- Joins two guide tubes, a hip arm and the assistant's handle at each side of a walking exoskeleton's pelvis.
- Datum: x back from the tubes' plane; y outward from the beam end that the part meets at the narrowest hips; z up from midway between the tubes.
- Tubes: 20 mm diameter, along y at z ±18, entering up to y = 30. They must not slip or turn.
- Hip arm: 26 mm thick, flat end at x = −16, with two M8 threads at y = 39, z = +14 and −18. It tilts about the upper one, 3° outward to 4° inward.
- The arm's M8 set screw points inward at x = −8, z = −42. It sits in a tongue of the arm that reaches under the part to x = −1, with its top at z = −35. Its tip stands at y = 21.
- Handle: upright 22 mm tube at x = 0, y = 39, from z = 32 up.
- Loads: 210 N·m tilting the leg inward; 200 N backward on the handle, at up to z = 180.
- 60 left and 60 right a year, indoors.

Tubes, handle and arm all meet within a few centimetres, so one solid piece is stiffer than a joined one. I mill it from 6061-T6, 32 mm thick. That leaves 5 mm of wall before and behind the handle's seat.

The tube seats are 30.3 mm deep, so the tubes stay clear of the floor. A 5 mm cross hole through each seat takes a pin against slipping and turning.

The upper M8 hole is the tilt pivot. The lower one is a slot that lets its screw travel 3.9 mm, which is the 7° of splay at 32 mm.

A lug below meets the set screw 56 mm under the pivot, with 210 / 0.056 = 3.75 kN. At 12 mm thick and 32 mm wide, its root sees about 54 MPa of bending. The screw presses 8 mm off the lug's middle, and that twist of 30 N·m adds about 25 MPa of shear. Together they make √(54² + 3 × 25²) = 69 MPa, against a yield of 240, so the clamp screws need not hold the tilt by friction.

Every feature is symmetrical front to back. The same block, turned half round, serves the other side.

The model, in CadQuery:

```python
"""Corner block. Joins guide tubes, hip arm and handle. The brief's datum lies at y = 155, z = 142 here; +Y is outward."""

from math import radians, sin
import cadquery as cq

HIP_WIDTH, HIP_WIDTHS = 350, (320, 460)  # between the thighs' inner faces
SPLAY, SPLAYS = 1, (-3, 4)  # inward; the last degrees are for wide hips
PLATE, HALF_GAP = 5, 27
FACE = HALF_GAP + PLATE
ARM_T = 26
THIGH_Y = HIP_WIDTH / 2 + FACE
SPLAY_Y = THIGH_Y - ARM_T / 2
BEAM_Z = 142
BEAM_H = 62
BEAM_HALF = 140
SPLAY_Z, LOCK_Z = 156, 124
SPLAY_STOP, SPLAY_STOP_L, SPLAY_TONGUE, SPLAY_LUG = (208, 100), 30, 14, 12
TUBE_D = 20
TUBE_Z = 18
TUBE_IN = 30
TUBE_PLAY = 0.05
TUBE_END_PLAY = 0.3
TUBE_PIN = 15
CORNER_T, CORNER_OUT, CORNER_WAIST, CORNER_TOP = 32, 17, 11, 194
CORNER_NOTCH = (22, 7)  # between the tubes' seats
CORNER_IN = BEAM_HALF + (HIP_WIDTH - HIP_WIDTHS[0]) / 2
HANDLE_D = 22
HANDLE_Z = (174, 335)
CLEAR = {3: 3.4, 4: 4.5, 5: 5.5, 6: 6.6, 8: 8.4}
BOTH = (-1, 1)


def outline(*corners):
    """A sketch through corners (x, y, radius)."""
    points = [c[:2] for c in corners]
    sketch = cq.Sketch().polygon(points + points[:1])
    for x, y, r in corners:
        sketch = sketch.vertices(cq.selectors.NearestToPointSelector((x, y, 0))).fillet(r).reset()
    return sketch


def slot(a, b, z, width):
    """A slot through the block whose end centres lie at y = a and y = b."""
    return cq.Workplane("YZ").center((a + b) / 2, z).slot2D(abs(b - a) + width, width).extrude(CORNER_T, both=True)


def travel_slot(a, b, z, size, width):
    """A slot in which a screw of this size travels from a to b and meets both ends."""
    play = (width - size - 0.04) / 2
    low, high = sorted((a, b))
    return slot(low + play, high - play, z, width)


BEAM_LOW, BEAM_HIGH = BEAM_Z - BEAM_H / 2, BEAM_Z + BEAM_H / 2
TUBE_ZS = [BEAM_Z + s * TUBE_Z for s in BOTH]
LUG_FACE = THIGH_Y - SPLAY_STOP_L - (SPLAY_Z - SPLAY_STOP[1]) * sin(radians(SPLAY))

out, waist, half, lug, foot = SPLAY_Y + CORNER_OUT, SPLAY_Y + CORNER_WAIST, CORNER_T / 2, LUG_FACE - SPLAY_LUG, SPLAY_STOP[1] - SPLAY_TONGUE / 2
swing = [SPLAY_Y - (SPLAY_Z - LOCK_Z) * sin(radians(angle)) for angle in SPLAYS]

profile = outline(
    (CORNER_IN, BEAM_LOW, 2), (lug, BEAM_LOW, 6.2), (lug, foot, 2), (LUG_FACE, foot, 2), (LUG_FACE, BEAM_LOW, 3.2), (waist, BEAM_LOW, 8),
    (waist, SPLAY_Z + 6, 10), (out, HANDLE_Z[0] - 2, 4), (out, CORNER_TOP, 2), (SPLAY_Y - CORNER_OUT, CORNER_TOP, 2), (SPLAY_Y - CORNER_OUT, BEAM_HIGH, 9), (CORNER_IN, BEAM_HIGH, 2),
)
side = cq.Workplane("YZ", origin=(half, 0, 0))
inner = cq.Workplane("XZ", origin=(0, CORNER_IN, 0))
top = cq.Workplane("XY", origin=(0, SPLAY_Y, CORNER_TOP))

result = (
    cq.Workplane("YZ")
    .placeSketch(profile)
    .extrude(half, both=True)
    .cut(travel_slot(*swing, LOCK_Z, 8, CLEAR[8]))
    .cut(slot(CORNER_IN - 1, CORNER_IN + CORNER_NOTCH[0], BEAM_Z, CORNER_NOTCH[1]))
    .copyWorkplane(side)
    .pushPoints([(SPLAY_Y, SPLAY_Z)])
    .hole(8.2)
    .copyWorkplane(side)
    .pushPoints([(CORNER_IN + TUBE_PIN, z) for z in TUBE_ZS])
    .hole(5)
    .copyWorkplane(inner)
    .pushPoints([(0, z) for z in TUBE_ZS])
    .cskHole(TUBE_D + TUBE_PLAY, TUBE_D + 1, 90, depth=TUBE_IN + TUBE_END_PLAY)
    .copyWorkplane(top)
    .pushPoints([(0, 0)])
    .cskHole(HANDLE_D + 0.03, HANDLE_D + 1, 90, depth=CORNER_TOP - HANDLE_Z[0])
)
```
